Background: in a lifting gripper's linkage, a steel plate swings between two link plates. Each such joint needs a bearing piece on its bolt.

- The swinging plate is 7.6 mm thick and has a reamed 10 mm eye.
- A 0.5 mm shim lies on each side of it.
- An M6 screw and lock nut, tightened to 6 N m, clamp the two links. The links must not pinch the swinging plate.
- Side play should stay near 0.2 mm, because it adds to a latch's misalignment.
- Radial load is 48 N, doubled in the proof test. The joint swings less than 50° each way, about 400 times a shift.
- Greased at assembly; light coolant.
- Six in each gripper, 120 a year.

The screw needs full clamping and the plate needs freedom, so the sleeve works as a spacer as well as a bearing. I turn it from phosphor bronze, which runs well on greased steel.

Its length sets the play. Plate and shims add up to 7.6 + 2 × 0.5 = 8.6 mm; a sleeve of 8.8 mm leaves 0.2 mm. The links clamp on its ends and the plate stays free.

The outside is 9.94 mm, for a running fit in the 10 mm eye. Pressure is 48 / (9.94 × 7.6) = 0.6 MPa, so wear should be slow. The 6.1 mm bore passes the M6 screw.

Clamping is the larger load. 6 N m gives about 5 kN, on end faces of 33 mm² inside their 0.3 mm chamfers. That is about 150 MPa, which hard-drawn phosphor bronze carries.

The part in FreeCAD (millimetres):

```python
"""Link sleeve."""

import FreeCAD as App
import Part
from FreeCAD import Vector

BOLT_HOLE = 6.1  # on ISO 4762 M6
EYE_BORE = 10  # H7
SLEEVE_D = EYE_BORE - 0.06
LEVER_STOCK = 8
LEVER_T = LEVER_STOCK - 0.4  # the swinging plate is ground on both sides, so that its stock's tolerance takes no side play
SHIM_T = 0.5
LINK_GAP = LEVER_T + 2 * SHIM_T + 0.2
SLEEVE_EDGE = 0.3
length = LINK_GAP

base = Vector(0, 0, -length / 2)
part = Part.makeCylinder(SLEEVE_D / 2, length, base)
part = part.cut(Part.makeCylinder(BOLT_HOLE / 2, length, base))
part = part.makeChamfer(SLEEVE_EDGE, [e for e in part.Edges if isinstance(e.Curve, Part.Circle)])

result = part
Part.show(result)
```
